Two of these parts, one each side, hold up the round steel flange that a robot's water monitor stands on. The flange is 304 stainless, 185 mm across, with its underside 110.5 mm above a flat steel deck. From the point on the deck below its centre, M8 threads lie 65 mm ahead and behind and 104 mm to each side. A 76 mm water pipe runs lengthwise through the middle. A box starts 98 mm ahead of the centre, and a cover stands 160 mm to each side. The jet pushes back with up to 2 kN, 240 mm above the flange's underside, straight back or up to 45 degrees to either side. Spray is constant; 200 a year.

Most of the push runs lengthwise, so each leg is a plate on edge to it. Bent 8 mm plate gives an upright and a foot in one piece, with an inside radius of 15 mm. The upright's inner face is 70 mm from the middle, clear of the pipe and still under the flange.

The upright is 160 mm wide at the foot, to reach both bolts, and tapers to 44 mm at the top. The top is the weakest section: 2,000 × 0.24 / 2 = 240 N m gives 93 MPa. At 45 degrees it sees 66 MPa lengthwise and, held at both ends, about 83 MPa across. Together that is still below 304's proof stress of about 210 MPa.

304 welds to the flange without a change of steel and needs no paint. The laser cuts the taper before bending. The two 9 mm holes start only 6.5 mm from the bend, less than the plate's thickness, and bending would pull them out of round, so they are drilled afterwards.

The part in build123d (millimetres):

```python
"""Pedestal leg. x outward from its inner face, y along the robot."""

import math
from build123d import *

HULL_TOP = 328
RIM_T = 12
GASKET_T = 2
DECK_T = 8
DECK_Z = HULL_TOP + RIM_T + GASKET_T + DECK_T
PIPE_Z = 397
PIPE_BEND = 63.5
BASE_Z = PIPE_Z + PIPE_BEND
LEG_Y, LEG_T, LEG_BEND, LEG_BOLTS = 70, 8, 15, (65, 104)
CLEAR = {3: 3.4, 4: 4.5, 5: 5.5, 6: 6.6, 8: 9, 10: 11, 12: 13.5}


def outline(points, plane=Plane.XY):
    """A sketch through corners (u, v). A third number rounds that corner, or chamfers it if it is negative."""
    corners = []
    for before, point, after in zip(points[-1:] + points, points, points[1:] + points[:1]):
        here, size = Vector(*point[:2]), point[2] if len(point) > 2 else 0
        back, on = ((Vector(*p[:2]) - here).normalized() for p in (before, after))
        half = math.radians(back.get_angle(on)) / 2
        cut = size / math.tan(half) if size > 0 else -size
        crown = here + (back + on).normalized() * size * (1 / math.sin(half) - 1) if size > 0 else None
        corners.append((here + back * cut, crown, here + on * cut))
    with BuildSketch(plane) as sketch:
        with BuildLine():
            for (start, crown, end), (following, _, _) in zip(corners, corners[1:] + corners[:1]):
                if crown is not None:
                    ThreePointArc(start, crown, end)
                elif (end - start).length > 1e-6:
                    Line(start, end)
                if (following - end).length > 1e-6:
                    Line(end, following)
        make_face()
    return sketch.sketch


def beside(path, distance):
    """The corners of an open path, moved to its left."""
    ways = [(Vector(*b[:2]) - Vector(*a[:2])).normalized() for a, b in zip(path, path[1:])]
    lefts = [Vector(-w.Y, w.X) for w in ways]
    moves = [(a + b) * (distance / (1 + a.dot(b))) for a, b in zip(lefts[:1] + lefts, lefts + lefts[-1:])]
    return [(p[0] + m.X, p[1] + m.Y) for p, m in zip(path, moves)]


def turns_left(a, b, c):
    return (b[0] - a[0]) * (c[1] - b[1]) > (b[1] - a[1]) * (c[0] - b[0])


def folded(path, thickness, radius):
    """The section of bent sheet in XZ. The path is its underside; the metal lies to the left."""
    left = [turns_left(*path[k - 1:k + 2]) for k in range(1, len(path) - 1)]
    under = [0, *(radius + thickness * inward for inward in left), 0]
    upper = [0, *(radius + thickness * (not inward) for inward in left), 0]
    return outline([(*p, r) for p, r in zip(path, under)] + [(*p, r) for p, r in zip(beside(path, thickness), upper)][::-1], Plane.XZ)


LEG_PATH = [(0, BASE_Z - DECK_Z), (0, 0), (LEG_BOLTS[1] - LEG_Y + 18, 0)]

height, half = LEG_PATH[0][1], LEG_BOLTS[0] + 15
with BuildPart() as leg:
    extrude(folded(LEG_PATH, LEG_T, LEG_BEND), half, both=True)
    extrude(outline([(-half, 0), (half, 0), (half, 32), (22, height), (-22, height), (-half, 32)], Plane.YZ), 100, both=True, mode=Mode.INTERSECT)
    with Locations((LEG_BOLTS[1] - LEG_Y, 0)), GridLocations(0, 2 * LEG_BOLTS[0], 1, 2):
        Hole(CLEAR[8] / 2)

result = leg.part
```
